This part carries a sampler's needle tool up and down. The origin is on the mounting face of its two rail blocks, at the lower block's centre; x points right, y to the rear and z up. The blocks are 20 mm wide and 78 mm apart, with M3 threads at x ±7.5, 8 mm above and below their centres. The tool has two blocks, each with an upright groove 6.04 mm wide and 2 deep, and M4 screws at x ±9, z = -42.5 and 133. They stand 7 mm ahead of the face. The needle, 40 mm ahead, pushes up with 45 N. A belt clamp needs a face at x = 47, looking left, with M3 threads at y = -10.65, z = 153 and 163; it pulls with 65 N along x = 30. Travel is 23 mm down and 140 up, ended by 12 mm buffers at x = 14, 3 to 10 mm behind the face, with edges at z = -44 and 242. A 4 mm home magnet faces rearward at (-14.5, 98). 150 a year.

The tool's blocks fix the plate at 7 mm, and that suits the rail blocks' screws: 4 mm of counterbore sink their heads, and 3 mm are left to clamp. I mill it from 6061, 36 mm wide and 224 long, and anodise it.

On the front runs a rib 6 mm wide and 1.5 high. The tool's grooves fit it with 0.04 mm of play, so the needle returns to its line after service.

On the back a ridge lies against the right side of both rail blocks and squares the slide to the rail. I let its ends, at z = -21 and 102, meet the buffers, so one feature does both jobs. It stands 8.5 mm high, enough to cover most of the buffers' height.

At the top a wing 20 mm high reaches right to the clamp's face and turns forward there. The belt's 65 N act 17 mm from that face: 1105 N mm on a 7 x 20 mm section is 2.4 N/mm² in bending. A shallow seat takes the magnet.

The part in OpenSCAD (millimetres):

```openscad
// Z slide. Here the origin lies on the needle's axis, and the brief's origin is at (0, 40, 62); the axes point the same way.

$fn = 96;
eps = 0.01;

// Rotations that point a cutter's z axis along each way
RIGHT = [0, 90, 0];
REAR = [-90, 0, 0];
FRONT = [90, 0, 0];
BOTH = [-1, 1];

CLEAR = 3.4;  // M3
SINK = 6.5;  // counterbores for cap screws
PULLEY_D = 12.2;  // GT2 tip diameter, 20 teeth
BELT_T = 0.75;
STRAND = PULLEY_D / 2 + BELT_T;
CLAMP_SCREWS = [for (u = BOTH) [u * 5, -6.5]];
BLOCK = [20, 10, 2, 40, 15, 16];  // MGN9
MAGNET_SEAT = 4.1;
MAGNET_SUNK = 2;
Z_DRIVE = [16, 448];
Z_BLOCKS = [62, 140];
Z_CLAMP = 220;
Z_LUG = [41, 164];  // the blocks' fence, whose ends meet the buffers
Z_LUG_H = 8.5;
Z_MAGNET = [-14.5, 160];
Z_BLOCK_GRIP = 3;
SLIDE_Y = [33, 40];
SLIDE_W = 36;
WING_X = 47;
WING_T = 7;
RIB_W = 6;
RIB_H = 1.5;
TOOL_SCREW = 9;
LOWER_Z = [6, 33];
COUPLER_Z = [186, 204];

half = SLIDE_W / 2;
front = SLIDE_Y[0];
back = SLIDE_Y[1];
low = Z_CLAMP - 10;
high = Z_CLAMP + 10;

// Along and across the rail.
block_holes = [for (u = BOTH, v = BOTH) [u * BLOCK[5] / 2, v * BLOCK[4] / 2]];

module block(x0, x1, y0, y1, z0, z1) {
    translate([x0, y0, z0])
        cube([x1 - x0, y1 - y0, z1 - z0]);
}

module drill(points, way, d, depth) {
    for (p = points)
        translate(p)
            rotate(way)
                translate([0, 0, -eps])
                    cylinder(d = d, h = depth + eps);
}

module counterbore(points, way, depth, head_depth) {
    drill(points, way, CLEAR, depth);
    drill(points, way, SINK, head_depth);
}

// The slide and its wing, seen from the front
module outline() {
    offset(r = -6) offset(delta = 6) {
        offset(r = 2) offset(delta = -2)
            translate([-half, LOWER_Z[0]])
                square([SLIDE_W, high - LOWER_Z[0]]);
        translate([0, low])
            square([WING_X + WING_T, high - low]);
    }
}

difference() {
    union() {
        translate([0, back, 0])
            rotate([90, 0, 0])
                linear_extrude(back - front)
                    outline();
        block(WING_X, WING_X + WING_T, 25, front + eps, low, high);
        block(-RIB_W / 2, RIB_W / 2, front - RIB_H, front + eps, LOWER_Z[0], COUPLER_Z[1]);
        block(BLOCK[0] / 2, half - 0.5, back - eps, back + Z_LUG_H, Z_LUG[0], Z_LUG[1]);
    }
    counterbore([for (z = Z_BLOCKS, h = block_holes) [h[1], front, z + h[0]]],
                REAR, back - front + eps, back - front - Z_BLOCK_GRIP);
    drill([[Z_MAGNET[0], back, Z_MAGNET[1]]], FRONT, MAGNET_SEAT, MAGNET_SUNK);
    drill([for (u = BOTH, z = [LOWER_Z, COUPLER_Z]) [u * TOOL_SCREW, front, (z[0] + z[1]) / 2]],
          REAR, 4, back - front + eps);
    drill([for (s = CLAMP_SCREWS) [WING_X, Z_DRIVE[0] + STRAND - s[1], Z_CLAMP + s[0]]],
          RIGHT, 3, WING_T + eps);
}
```
